Under each motor pod of a small drone, a cover closes the gear space. Heights are from the floor, radii from the propeller shaft.
- Hull: flat ledge at 41.5, in a recess of radius 15 that is open at the sides and outboard.
- Three 1.4 mm screws at radius 12.1, at 0° and ±120°, go up through the cover; heads 2.6 across and 1.2 high, which mustn't stand out below.
- Gear: hub 4.2 across, underside 39.3; teeth to radius 9.7, from 41.9 up.
- Pinion, at 180°: underside 40.0; reaches radius 13.0 at 40.6.
- With the propeller off, gear and shaft are loose: they may drop 0.5 at most.
- Air blown past the motor must get out.
- Light, and tough enough for landings on rough ground. 300,000 a year.

A shallow bowl does the job: radius 14.7 at the ledge, bottom at 37.2, wall 0.8. Its flank is steep enough to clear the pinion at radius 13. PP keeps it light and lets it give on a stone, and the bowl leaves a plain two-part mould.

The screw heads sit in three wells of 3.1 mm, with their seats at 40.4. That leaves 1.1 mm of material under each head and hides the head fully inside the bowl.

In the middle a small pip rises to 38.95, 0.35 under the gear's hub. In flight they don't touch; with the propeller off, the hub comes down on it and the gear stays in mesh. Six holes of 4.6 mm at radius 6.4 let the air out, about 100 mm² in all, between the pip and the wells.

CAD program (CadQuery, mm):

```python
"""Pod cap."""

import math
import cadquery as cq

DRAFT = 0.7
WALL = 0.8  # polypropylene, which bends in a crash
SMALL_CLEAR = 1.6
SMALL_WELL = 3.1
GEAR_HUB_Z = (39.3, 44.1)
HOLDER_POST_R = 12.1
HOLDER_POST_ANGLES = (0, 120, -120)
LEDGE_Z = 41.5
CAP_R, CAP_BOTTOM, CAP_SEAT, CAP_PIP_D, CAP_PIP_GAP = 14.7, 37.2, 40.4, 1.8, 0.35


def polar(r, angle):
    return r * math.cos(math.radians(angle)), r * math.sin(math.radians(angle))


def slope(angle):
    return math.tan(math.radians(angle))


def post(places, d, z0, z1, draft=DRAFT):
    """Round bosses or holes at the places: d across at z0, narrowing toward z1."""
    far = d - 2 * abs(z1 - z0) * slope(draft)
    low, taper = (d, draft) if z1 > z0 else (far, -draft)
    return (
        cq.Workplane("XY", origin=(0, 0, min(z0, z1)))
        .pushPoints(places)
        .circle(low / 2)
        .extrude(abs(z1 - z0), taper=taper)
    )


def holder_posts(x=0):
    """Centres of the three screws; the first stands outboard."""
    return [(x + polar(HOLDER_POST_R, a)[0], polar(HOLDER_POST_R, a)[1]) for a in HOLDER_POST_ANGLES]


HOLDER_POSTS = holder_posts()


def cap_body(inset=0.0):
    return (
        cq.Workplane("XZ")
        .polyline([
            (0, CAP_BOTTOM + inset),
            (CAP_R - 1.7 - 0.7 * inset, CAP_BOTTOM + 0.6 + inset),
            (CAP_R - 1.1 * inset, LEDGE_Z),
            (0, LEDGE_Z),
        ])
        .close()
        .revolve(360, (0, 0, 0), (0, 1, 0))
        .edges("%CIRCLE")
        .edges("<Z")
        .fillet(4.6 - inset)
    )


wells = post(HOLDER_POSTS, SMALL_WELL + 2 * WALL, LEDGE_Z, CAP_BOTTOM, -DRAFT).intersect(cap_body(WALL / 3))

# keeps the shaft up while its propeller is off
pip = post([(0, 0)], CAP_PIP_D + 0.4, CAP_BOTTOM + WALL / 2, GEAR_HUB_Z[0] - CAP_PIP_GAP, 8)

openings = (
    cq.Workplane("XY", origin=(0, 0, CAP_BOTTOM - 1))
    .polarArray(6.4, 30, 360, 6)
    .circle(4.6 / 2)
    .extrude(3)
)

result = (
    cap_body()
    .cut(cap_body(WALL))
    .union(wells)
    .union(pip)
    .cut(post(HOLDER_POSTS, SMALL_WELL, CAP_SEAT, CAP_BOTTOM - 1, -DRAFT))
    .cut(post(HOLDER_POSTS, SMALL_CLEAR, CAP_SEAT - 1, LEDGE_Z + 1, 0))
    .cut(openings)
)
```
